- Connects one end of a row of AA cells to the lead. The same part serves the plus and the minus end of the row.
- Datum: the cell's axis, and the partition face that the contact's back rests on. The cover is downward.
- Slot in the partition: 9.9 mm wide and 0.68 mm deep at its lower end, drafted to 9.7 and 0.45 mm at the roof, with lips that overlap 0.8 mm at each side. The roof is 7.5 mm above the axis; heads close the slot's sides 4.2 mm below it.
- The partition is 1.4 mm thick at the roof and 1.2 mm at its lower edge, which is square and 5.8 mm below the axis. The cover's inside is 7.5 mm below the axis.
- At the plus end it touches the cell's button. At the minus end a coil spring, 3.7 mm inside, is soldered on and presses with 4 N.
- A 0.5 mm fuse lead or a 26 AWG wire is soldered on behind the partition.
- 0.46 A at most in use; the fuse holds 0.75 A.
- 200,000 a year.

A separate spring does the pressing, so this plate only has to be flat, conductive and easy to solder. Mild steel 0.4 mm thick with nickel plating does that for less than a spring alloy, and a progressive tool stamps it from strip.

The plate is 9.6 x 11.6 mm with rounded corners, and slides into the slot with 0.3 mm to spare in width at the mouth and 0.1 mm at the roof. In its middle is a dimple 0.5 mm high. At the plus end it meets the cell's button; at the minus end its 3.6 mm foot centres the spring. One part thus serves both ends.

The joint has to be behind the partition, clear of the cells. A tongue 3 mm wide runs down from the plate and bends back under the partition's edge, with a 0.4 mm inside radius. It leaves 0.9 mm to the cover. A 1.2 mm hole near its end, 3.3 mm behind the plate's back, takes the fuse's lead or the wire.

The neck (TONGUE_NECK) is 2.4 mm long, so the tongue lies 0.4 mm below the partition's lower edge and the bend starts only there. With a neck of 2 mm the tongue would lie level with that square edge, and the inside radius of its bend would cut about 0.1 mm into it, so the plate couldn't quite reach its place.

CAD program (CadQuery, mm):

```python
"""End contact for one cell, with a solder tongue bent back under the partition.

It lies flat with its back on z = 0, the cell's axis at x = y = 0 and the cover toward -y.
"""

import cadquery as cq

CELL_Z = 9
CONTACT_T, CONTACT_W, CONTACT_Z, CONTACT_R = 0.4, 9.6, (4.8, 16.4), 0.8
DIMPLE_D, DIMPLE_H = 2.6, 0.5
TONGUE_W, TONGUE_L, TONGUE_NECK, TONGUE_HOLE, BEND_R = 3, 5.2, 2.4, 1.2, 0.4  # the neck keeps the bend below the partition's edge


def dimple(x, y):
    """The raised side and the hollow of a contact's dimple."""
    bump = cq.Workplane(obj=cq.Solid.makeCone(DIMPLE_D / 2 + DIMPLE_H, DIMPLE_D / 2, DIMPLE_H, cq.Vector(x, y, CONTACT_T)))
    return bump, bump.translate((0, 0, -CONTACT_T))


low, outer = CONTACT_Z[0] - TONGUE_NECK - CELL_Z, BEND_R + CONTACT_T
edge = low + TONGUE_NECK

plate = (
    cq.Workplane("XY", origin=(0, edge, 0))
    .box(CONTACT_W, CONTACT_Z[1] - CONTACT_Z[0], CONTACT_T, centered=(True, False, False))
    .edges("|Z")
    .fillet(CONTACT_R)
)

tongue = (
    cq.Workplane("YZ")
    .moveTo(low + CONTACT_T, CONTACT_T - TONGUE_L)
    .lineTo(low, CONTACT_T - TONGUE_L)
    .lineTo(low, CONTACT_T - outer)
    .tangentArcPoint((low + outer, CONTACT_T), relative=False)
    .lineTo(edge, CONTACT_T)
    .lineTo(edge, 0)
    .lineTo(low + outer, 0)
    .tangentArcPoint((low + CONTACT_T, -BEND_R), relative=False)
    .close()
    .extrude(TONGUE_W / 2, both=True)
    .faces("<Z")
    .edges("|Y")
    .fillet(CONTACT_R)
)

hole = (
    cq.Workplane("XZ", origin=(0, low, CONTACT_T - TONGUE_L + TONGUE_W / 2))
    .circle(TONGUE_HOLE / 2)
    .extrude(1, both=True)
)

bump, hollow = dimple(0, 0)
result = (
    plate.union(tongue)
    .edges("|Z")
    .edges(cq.selectors.BoxSelector((-TONGUE_W, edge - 0.01, 0), (TONGUE_W, edge + 0.01, CONTACT_T)))
    .fillet(BEND_R)
    .cut(hole)
    .union(bump)
    .cut(hollow)
)
```
